- Closes the cell bay in a toy aircraft's belly. It is opened at every charge, with a screwdriver only, and its screw must stay with it.
- Datum: middle of the hatch's front edge, on the ledge that the door seats against; y aft, z up. The belly's surface is at z −1.
- Hatch 21 x 33 mm. Rebate 22.8 wide and 34.2 long, starting at y −0.1, with a round-ended tab 7.2 wide centred on y 37.
- At y 37: M1.6 threaded insert. The screw has a 3.2 mm head and a 1.2 mm neck, on which a 3.25 mm clip rides, 0.3 thick. Round the insert's mouth the ledge has a seat for the clip, 3.65 wide and 0.3 deep.
- In front: a notch 8.4 wide and 2.5 deep, floor z 0.05; the cell's underside closes it at z 1.3.
- Cell, 20 wide, ends at y 6.8; its end face spans z 1.8 to 7.8. A crash drives it aft with 9 N.
- A plug 5.9 wide lies on the door's middle.
- 100,000 a year.

One screw should be enough for a lid opened this often, so the front edge has a tongue, 8 mm wide and 2 long, that goes into the notch under the cell. The door then swings shut.

It is injection moulded in ABS, a plate 1.1 mm thick with 0.2 mm of gap to the rebate all round. The tongue's root is flush with the plate's front edge, so that a plain two-part mould releases it: a root only 0.1 mm further aft would leave a groove 0.1 mm deep and 0.2 mm high under the tongue, and lock. The root clears the hatch's edge by 0.1 mm. The tab has a plain 1.8 mm hole: the M1.6 thread passes through, and the clip behind it cannot, which keeps the screw on the door.

Two stops, 6 mm wide and 5.5 high, stand 0.55 mm behind the cell. Each takes 4.5 N at about 3.7 mm above the plate; on a section 6 x 1.15 mm that is some 12 MPa, before counting the gusset behind it. They stand on ribs 1.3 mm high that stiffen the plate and lie level with the cell's underside. The 7 mm gap between the stops lets the cell's leads through to the plug behind them.

CAD program (CadQuery, mm):

```python
"""Battery door. Its tongue goes under the cell, and it swings shut behind it.

The origin is the aircraft's: the brief's datum lies at y -8.5, z -14.5.
"""

import cadquery as cq

WALL = 1.0
RIB_T = 1.05
DRAFT = 1.0
PLAY = 0.1
SIDES = (1, -1)  # left, right
BELLY_Z = -15.5
CELL_W = 20
CELL_L = 32
PAD_T = 1
BULKHEAD_Y, CELL_Z, CELL_PLAY = -34.7, BELLY_Z + 2.3, 0.6
CELL_FRONT = BULKHEAD_Y + PAD_T
BAY_W, BAY_FRONT, BAY_END = CELL_W + 1, -8.5, 24.5
CELL_RIB_X, CELL_STOP_W, CELL_STOP_H = 6.5, 6, 5.5
DOOR_Z, DOOR_SEAT_Z = BELLY_Z - 0.1, BELLY_Z + WALL
DOOR_W, DOOR_END, DOOR_TAB_W, DOOR_SCREW_Y, TONGUE_W, TONGUE_L = BAY_W + 1.6, 25.5, 7, 28.5, 8, 2
DOOR_CLEAR_D = 1.8
DOOR_T = DOOR_SEAT_Z - DOOR_Z

# The door's outline, with the tab for its screw
plate = (
    cq.Workplane("XY", origin=(0, (BAY_FRONT + DOOR_END) / 2, DOOR_Z))
    .rect(DOOR_W - 2 * PLAY, DOOR_END - BAY_FRONT - 2 * PLAY)
    .extrude(DOOR_T)
    .edges("|Z")
    .fillet(2 - PLAY)
)
tab = (
    cq.Workplane("XY", origin=(0, DOOR_SCREW_Y - DOOR_TAB_W / 2, DOOR_Z))
    .slot2D(2 * DOOR_TAB_W - 2 * PLAY, DOOR_TAB_W - 2 * PLAY, 90)
    .extrude(DOOR_T)
)

# The tongue's root is flush with the plate's front edge, so that nothing locks in the mould
tongue = (
    cq.Workplane("YZ", origin=(0, BAY_FRONT, DOOR_SEAT_Z))
    .polyline([
        (-TONGUE_L, 2 * PLAY),
        (PLAY, 2 * PLAY),
        (PLAY, 0),
        (TONGUE_L, 0),
        (TONGUE_L, RIB_T + 2 * PLAY),
        (-TONGUE_L, RIB_T + 2 * PLAY),
    ])
    .close()
    .extrude(TONGUE_W / 2, both=True)
)
door = plate.union(tab).union(tongue)

# Two flat stops behind the cell, each on a rib that stiffens the plate
stop_y = CELL_FRONT + CELL_L + CELL_PLAY + RIB_T / 2
for side in SIDES:
    x = side * CELL_RIB_X
    rib = (
        cq.Workplane("XY", origin=(x, (BAY_FRONT + BAY_END) / 2, DOOR_SEAT_Z))
        .rect(RIB_T, BAY_END - BAY_FRONT - 2 * TONGUE_L)
        .extrude(CELL_Z - DOOR_SEAT_Z)
    )
    stop = (
        cq.Workplane("XY", origin=(x, stop_y, DOOR_SEAT_Z))
        .rect(CELL_STOP_W, RIB_T + PLAY)
        .extrude(CELL_STOP_H, taper=DRAFT)
    )
    gusset = (
        cq.Workplane("YZ", origin=(x, stop_y, DOOR_SEAT_Z))
        .polyline([(0, 0), (CELL_STOP_H, 0), (0, CELL_STOP_H)])
        .close()
        .extrude(RIB_T / 2, both=True)
    )
    door = door.union(rib).union(stop).union(gusset)

screw_hole = (
    cq.Workplane("XY", origin=(0, DOOR_SCREW_Y, DOOR_Z))
    .circle(DOOR_CLEAR_D / 2)
    .extrude(DOOR_T)
)

result = door.cut(screw_hole)
```
